- Lifts one corner of a 1.2 kg quadcopter that may carry 500 g more. It turns anticlockwise seen from above.
- Needed: about 7.7 N of thrust at 7,000 rpm, for at most 0.14 N m of torque, and low power in hover.
- The neighbouring rotor axes are 330 mm away at disc height.
- Below the hub: a serrated drive ring, 10.5 mm across. Above it: a washer 12 mm across and 1.5 mm thick, then a nut.
- A 5 mm stem stands 13.7 mm above the drive ring. At least 5 mm of it must be left for the nut.
- A centring ring, 7.88 mm outside and 2.2 mm high, is pressed in from below and runs on the stem.
- Beginners break propellers often. 4,000 a year go into kits.

Low hover power calls for a large, slow disc. I take 254 mm, which still leaves over 70 mm to the next disc, with 114 mm pitch.

PA6-GF30, injection moulded, gives the same blade every time. Near the root, half the thrust bends a blade by 3.9 N x 75 mm = 0.29 N m. On a section modulus of roughly 10 mm³ that is 29 MPa, and the outward pull at 7,000 rpm adds about 7 MPa.

The blade is about 26 mm wide at mid-span and narrows to 7 mm at the tip. It thins from about 4 mm at the root to just over 1 mm. The trailing edge keeps a 0.5 mm land, so that the mould fills it.

The hub is 13 mm across and 6.7 mm high, which leaves 5.5 mm of stem for the nut. A 7.8 mm counterbore, 2.5 mm deep, grips the centring ring; the 6 mm bore above it stays clear of the stem.

The part in CadQuery (millimetres):

```python
"""Propeller CCW."""

from math import pi, sqrt
import cadquery as cq

PROP_R, PROP_PITCH, HUB_D, HUB_H, HUB_BORE = 127, 114, 13, 6.7, 6
CENTRING_D = 7.8
CENTRING_H = 2.5
BLADE = [(4.6, 4.2, -3, 0.8, 4, 0.05), (11, 6, -2.8, 1.8, 3.8, 0.22), (20, 7.5, -2.5, 2.8, 3.3, 0.55), (29, 9.5, -3.7, 3.4, 2.9, 0.85),
         (38, 11, -7, 3.7, 2.6, 1), (48, 12, -10.6, 3.8, 2.4, 1), (58, 12.7, -12.5, 3.9, 2.2, 1), (68, 13, -13.2, 4, 2, 1),
         (80, 12.7, -12.7, 4.1, 1.8, 1), (92, 11.8, -11.3, 4.2, 1.7, 1), (104, 10.1, -9.2, 4.3, 1.5, 1), (116, 7.5, -6.5, 4.4, 1.3, 1),
         (PROP_R, 4, -3.3, 4.4, 1.1, 1)]
CAMBER, EDGE_LAND = 0.04, 0.5


def blade_point(row, s, side=0):
    """(y, z) on a blade section, s of the chord behind the leading edge: on its back (1), its face (-1) or its camber line (0)."""
    r, lead, trail, height, thickness, share = row
    chord = lead - trail
    half = (thickness - EDGE_LAND * 0.4) * 1.3 * sqrt(s) * (1 - s) + EDGE_LAND / 2 * sqrt(s)
    return lead - chord * s, height - chord * s * share * PROP_PITCH / (2 * pi * r) + 4 * CAMBER * chord * s * (1 - s) + side * half


def blade_section(row):
    """A cambered aerofoil with a round nose and a narrow land at its tail; z from the middle of the hub."""
    steps = [(k / 6) ** 2 for k in range(1, 7)]
    points = [*[blade_point(row, s, 1) for s in steps[::-1]], blade_point(row, 0), *[blade_point(row, s, -1) for s in steps]]
    return (
        cq.Workplane("YZ", origin=(row[0], 0, 0))
        .spline(points, parameters=list(range(len(points))))
        .close()
        .val()
    )


def make_propeller_ccw():
    rim = HUB_D / 2
    blade = cq.Workplane(obj=cq.Solid.makeLoft([blade_section(row) for row in BLADE]))
    hub = (
        cq.Workplane("XZ")
        .polyline([(0, -HUB_H / 2), (rim - 0.1, -HUB_H / 2), (rim, 0), (rim - 0.1, HUB_H / 2), (0, HUB_H / 2)])
        .close()
        .revolve(360, (0, 0, 0), (0, 1, 0))
        .faces("<Z")
        .workplane(origin=(0, 0, 0))
        .cboreHole(HUB_BORE, CENTRING_D, CENTRING_H)
    )
    return hub.union(blade).union(blade.rotate((0, 0, 0), (0, 0, 1), 180))


result = make_propeller_ccw()
```
